This is the outer half of a duplex SC fibre adapter, 48,000 a year, which takes two patch plugs and passes a 40 N cord pull to the inner half. Measured from the joint face between the halves, its mouths end at 13.7 mm; the two ports are 7.5 x 9.1 mm and 12.7 mm apart along their long way, each with a 2.1 mm key slot in the same long side, 7.8 mm deep from the mouth. At the joint face it traps a latch insert in each port, with a base of 7.6 x 11.3 x 1.3 mm and two fingers that reach 9 mm high, are 5.1 mm wide and spread to 10.2 mm along the port, while the inner half offers a 9.5 x 34.7 mm flange with four 1.6 mm holes, 1.5 mm deep, at 5.8 x 28.4 mm. Optional 2.2 mm tapping screws hold the adapter to its panel through two 2.3 mm holes in both halves' flanges, centred 30.7 mm apart along the flange.

The latch inserts have to go in from the joint face and stay there for good, so the halves are welded. I mould this one in PBT-GF30, which is stiff in walls of about 0.8 mm and welds ultrasonically.

Four 2.0 mm pegs, 0.8 mm long, shear into the 1.6 mm holes. They give 4 x π x 1.6 x 0.8 = 16 mm², so 40 N makes 2.5 MPa on average. Their narrower tips find the holes before welding starts. A ridge 0.3 mm high melts into a seam round both ports.

Behind each mouth the port widens to 10.8 mm over a width of 5.6 mm. That gives the fingers room to spread and leaves four corner lands, which guide the plug and hold down the insert's base. The mouths have lead-ins, and a slot cores out the divider between them. All hollows draw along the ports, the deepest with 0.5 degree of draft, so a two-part mould is enough.

CAD program (CadQuery, mm):

```python
"""Front housing."""

import math

import cadquery as cq

draft = 0.5
flange_w, flange_l, flange_t, flange_r, screw_pitch, screw_d = 9.5, 34.7, 1.5, 1.5, 30.7, 2.3
body_w, body_l, body_h, body_r, step_h = 9.3, 25.8, 13.7, 0.3, 4.3
port_pitch, port_w, port_l, mouth_h, lead_in = 12.7, 7.5, 9.1, 4.2, (0.25, 0.5)
key_w, key_depth = 2.1, 7.8
room_w, room_l, room_r = 5.6, 10.8, 0.5  # room for the latch fingers, between four lands that guide the plug
divider_slot = (5.4, 1.4, 3.2)  # cores out the divider between the mouths
seat_w = 7.7
seat_l = 11.4
base_t = 1.3
base_lift = 0.03
peg_d, peg_shear, peg_depth, peg_pilot, peg_grid = 1.6, 0.2, 0.8, 0.3, (5.8, 28.4)  # four shear welds, 0.2 a side over their holes
ridge_w, ridge_h, ridge_grid = 0.35, 0.3, (8.6, 25)  # energy director round both seats
ports = [(0, -port_pitch / 2), (0, port_pitch / 2)]


def rounded(width, length, radius):
    """A rectangle with rounded corners."""
    return cq.Sketch().rect(width, length).vertices().fillet(radius)


def at_ports(tool):
    """The tool, once at each port."""
    first, second = (tool.translate((x, y, 0)) for x, y in ports)
    return first.union(second)


def latch_rooms():
    """The hollows behind the two mouths: the plug's way, room for the fingers, and a seat for the insert's base."""
    room_h = body_h - mouth_h
    spread = room_h * math.tan(math.radians(draft))  # the hollows widen towards the seat
    way = cq.Workplane("XY").rect(port_w + 2 * spread, port_l + 2 * spread).extrude(room_h, taper=draft)
    fingers = (
        cq.Workplane("XY")
        .placeSketch(rounded(room_w + 2 * spread, room_l + 2 * spread, room_r + spread))
        .extrude(room_h, taper=draft)
    )
    seat = cq.Workplane("XY").placeSketch(rounded(seat_w, seat_l, room_r)).extrude(base_t + base_lift)
    return at_ports(way.union(fingers).union(seat))


def housing(*steps):
    """What both halves of the adapter share. A step is the width and height of a wider foot of the body."""
    half = (
        cq.Workplane("XY")
        .rect(flange_w, flange_l)
        .extrude(flange_t)
        .edges("|Z")
        .fillet(flange_r)
        .faces(">Z")
        .workplane()
        .rarray(1, screw_pitch, 1, 2)
        .hole(screw_d)
    )
    for width, height in (*steps, (body_w, body_h)):
        half = half.union(
            cq.Workplane("XY", origin=(0, 0, flange_t))
            .placeSketch(rounded(width, body_l, body_r))
            .extrude(height - flange_t, taper=draft)
        )
    half = half.cut(latch_rooms())

    # mouths, with lead-ins and key slots
    mouth = cq.Workplane("XY", origin=(0, 0, body_h - mouth_h)).rect(port_w, port_l).extrude(mouth_h)
    lead_w, lead_h = lead_in
    funnel = (
        cq.Workplane("XY", origin=(0, 0, body_h - lead_h))
        .rect(port_w, port_l)
        .workplane(offset=lead_h)
        .rect(port_w + 2 * lead_w, port_l + 2 * lead_w)
        .loft()
    )
    key_l = 2 * (body_w - port_w)
    spread = key_depth * math.tan(math.radians(draft))
    key = (
        cq.Workplane("XY", origin=(port_w / 2, 0, body_h - key_depth))
        .rect(key_l, key_w)
        .workplane(offset=key_depth)
        .rect(key_l + 2 * spread, key_w + 2 * spread)
        .loft()
    )
    for tool in (mouth, funnel, key):
        half = half.cut(at_ports(tool))

    divider = cq.Workplane("XY", origin=(0, 0, body_h - divider_slot[2])).box(
        *divider_slot, centered=(True, True, False)
    )
    return half.cut(divider)


front = housing((flange_w, step_h))

# pegs and ridges as moulded, before the weld melts them; the pegs' tips pilot the halves
peg = (
    cq.Workplane("XZ")
    .polyline(
        [
            (0, 0),
            (peg_d / 2 + peg_shear, 0),
            (peg_d / 2 + peg_shear, -peg_depth),
            (peg_d / 2, -peg_depth),
            (peg_d / 2 - peg_shear, -peg_depth - peg_pilot),
            (0, -peg_depth - peg_pilot),
        ]
    )
    .close()
    .revolve(360, (0, 0, 0), (0, 1, 0))
)
for x in (-peg_grid[0] / 2, peg_grid[0] / 2):
    for y in (-peg_grid[1] / 2, peg_grid[1] / 2):
        front = front.union(peg.translate((x, y, 0)))

across, along = ridge_grid
ridge = [(-ridge_w / 2, 0), (0, -ridge_h), (ridge_w / 2, 0)]
long_ridge = cq.Workplane("XZ").polyline(ridge).close().extrude(along / 2, both=True)
cross_ridge = cq.Workplane("YZ").polyline(ridge).close().extrude(across / 2, both=True)
for x in (-across / 2, across / 2):
    front = front.union(long_ridge.translate((x, 0, 0)))
for y in (-along / 2, 0, along / 2):
    front = front.union(cross_ridge.translate((0, y, 0)))

result = front
```
